The front of a lobby robot's head has a recess round its face display, and this part fills it as a smooth dark surround. Measured from the display's centre, the recess is 3 mm deep and 274.6 x 212.6 mm at its floor, a rounded rectangle that follows |x/a|^4.5 + |y/b|^4.5 = 1, and it opens slightly toward the front. The display's lit area, 198 x 140 mm, comes forward level with the face. A camera with a 6 mm barrel looks out 90 mm above the centre. The part is wiped daily and touched by visitors, but carries nothing. Each robot has one, so 300 are needed a year.

What shows here is a flat, glossy surface with clean edges, and 3 mm acrylic gives that straight from the laser, without a mould or polishing. At 3 mm it lies flush with the rim, so no step collects dirt. A dark sheet hides the glue behind it. The laser leaves stress in the edges, though, and a cleaner with alcohol would craze them. The cut parts are therefore annealed at 80 °C before they are bonded, and the face is wiped with mild soap and water only.

The outline is 274.2 x 212.2 mm, which leaves 0.2 mm all round at the recess's floor and a little more at the front. The display comes forward through an opening of 198.6 x 140.6 mm, 0.3 mm clear on each side, so visitors look at the display itself and not through another layer. The camera gets a 6.2 mm hole. Some 27 to 38 mm of material is left round the opening, enough to bond the part to the recess's floor with no screws on the face.

The model, in CadQuery:

```python
"""Face window."""

import math
import cadquery as cq

GLUE = 0.2  # play of the camera's barrel in its hole, on the diameter
GLASS_T = 3
HEAD_N = 4.5
HEAD_W, HEAD_H, FACE_DEEP, FACE_RIM, FACE_DRAFT = 143, 112, 48, 3.5, 2.5  # half width, half height
FACE_PICTURE = (198, 140)
CAMERA_UP, CAMERA_D = 90, 6


def sin(a):
    return math.sin(math.radians(a))


def cos(a):
    return math.cos(math.radians(a))


def tan(a):
    return math.tan(math.radians(a))


def quarter(a, b, n, count):
    """Evenly spaced points from (a, 0) to (0, b) on an oval of fullness n (2 an ellipse, 6 nearly square)."""
    fine = []
    for k in range(201):
        c, s = abs(cos(k * 0.45)), sin(k * 0.45)
        r = (c**n + s**n) ** (-1 / n)
        fine.append((a * r * c, b * r * s))
    run = [0]
    for p, q in zip(fine, fine[1:]):
        run.append(run[-1] + math.dist(p, q))
    points = [fine[0]]
    i = 0
    for k in range(1, count):
        s = run[-1] * k / count
        while run[i + 1] <= s:
            i += 1
        t = (s - run[i]) / (run[i + 1] - run[i])
        points.append(tuple(p + (q - p) * t for p, q in zip(fine[i], fine[i + 1])))
    return points + [(0, b)]


def oval(a, b, n):
    q = quarter(a, b, n, 11)
    half = q[:-1] + [(-x, y) for x, y in q[:0:-1]]
    return half + [(-x, -y) for x, y in half]


WINDOW_W, WINDOW_H = (v - FACE_DEEP * tan(FACE_DRAFT) - FACE_RIM - 0.3 for v in (HEAD_W, HEAD_H))

outline = oval(WINDOW_W, WINDOW_H, HEAD_N)
picture = (
    cq.Workplane("XY")
    .rect(FACE_PICTURE[0] + 0.6, FACE_PICTURE[1] + 0.6)
    .extrude(-GLASS_T)
    .edges("|Z")
    .fillet(1)
)

window = (
    cq.Workplane("XY")
    .spline(outline, periodic=True, parameters=list(range(len(outline) + 1)), makeWire=True)
    .extrude(-GLASS_T)
    .cut(picture)
    .moveTo(0, CAMERA_UP)
    .circle((CAMERA_D + GLUE) / 2)
    .cutBlind(-GLASS_T)
)

result = window
```
